The cloth canopy of a garden swing has a hanging edge on all four sides; this piece is the edge of a short side. It is sewn along the top to a canopy panel about 1,170 mm long on this side, whose corners are rounded to about 50 mm radius. The edges of the long sides turn into the same corners from the other direction. Their hems are cut in scallops about 565 mm wide, and this one has to match. The hem will be bound with folded tape 8 mm deep. It flaps in the wind and gets sun and rain, and 60,000 are needed each year.

Two scallops of 565 mm match those on the long sides, so there is one notch, in the middle. The valance hangs 150 mm.

The notch is 112 mm high, 34 mm wide at its rounded top and 110 mm at the hem, both measured to the corners before rounding; the rounding widens it to about 167 mm at the hem. The hem corners have 40 mm radius. Tape follows such open curves more easily than sharp points.

Each end runs 30 mm into the canopy's rounded corner and follows its curve. The neighbouring edge can do the same without the two overlapping. The ends also taper by 26 mm towards the hem, so the gap at the corner opens downward.

It is cut from polyester cloth in one flat piece and takes its curve at the corners when it is sewn on.

The model, in OpenSCAD:

```openscad
// Side valance.

$fn = 96;

SLIM = [19, 1.2];
CLOTH = 0.5;
HEM_R = 40;
COVER_Y = 575;
CANOPY_R = 40;
VALANCE_H = 150;
VALANCE_NOTCH = [34, 110, 112];
VALANCE_WRAP = 30;
VALANCE_TAPER = 26;
COVER_GAP = SLIM[0] / 2 + CLOTH; // from the middle of the canopy frame's tubes, where COVER_Y and CANOPY_R are measured, to the cover
COVER_R = CANOPY_R + COVER_GAP + CLOTH;

// Corners as [x, y, radius]; notch is [narrow, wide, high].
function scallops(half, top, depth, count, notch, taper) =
    let (
        narrow = notch[0],
        wide = notch[1],
        high = notch[2],
        side = [[half - taper, -depth, HEM_R], [half, top, 0]],
        dips = [
            [-wide / 2, -depth, HEM_R],
            [-narrow / 2, high - depth, narrow / 2],
            [narrow / 2, high - depth, narrow / 2],
            [wide / 2, -depth, HEM_R]
        ]
    )
    [
        for (i = [1, 0]) [-side[i][0], side[i][1], side[i][2]],
        for (k = [1 : 1 : count - 1], p = dips) [half * (2 * k / count - 1) + p[0], p[1], p[2]],
        for (p = side) p
    ];

function valance_outline(half, count) =
    scallops(half - CANOPY_R + VALANCE_WRAP, 0, VALANCE_H, count, VALANCE_NOTCH, VALANCE_TAPER);

// Points of the arc that rounds corner p between its neighbours a and b.
function corner(a, p, b, r) =
    let (
        d = (p - a) / norm(p - a),
        e = (b - p) / norm(b - p),
        turn = atan2(d[0] * e[1] - d[1] * e[0], d * e),
        inward = sign(turn) * [-d[1], d[0]],
        centre = p - d * r * tan(abs(turn) / 2) + r * inward,
        start = atan2(-inward[1], -inward[0]),
        steps = ceil($fn * abs(turn) / 360)
    )
    [for (i = [0 : steps]) centre + r * [cos(start + turn * i / steps), sin(start + turn * i / steps)]];

module rounded(outline) {
    n = len(outline);
    xy = [for (p = outline) [p[0], p[1]]];
    linear_extrude(2 * COVER_R, center = true)
        polygon([
            for (i = [0 : n - 1])
                let (r = outline[i][2])
                each r > 0 ? corner(xy[(i + n - 1) % n], xy[i], xy[(i + 1) % n], r) : [xy[i]]
        ]);
}

module canopy(half, out) {
    offset(r = COVER_R + out, $fn = 360)
        square([2 * (half - CANOPY_R), 2 * COVER_R], center = true);
}

// Cloth of this outline that hangs from y = 0; its ends follow the corners of a canopy of that half size.
module drape(half) {
    intersection() {
        translate([0, 1, -2 * COVER_R])
            rotate([90, 0, 0])
                linear_extrude(VALANCE_H + 2)
                    difference() {
                        canopy(half, CLOTH);
                        canopy(half, 0);
                    }
        children();
    }
}

half = COVER_Y;
count = 2;

drape(half) rounded(valance_outline(half, count));
```
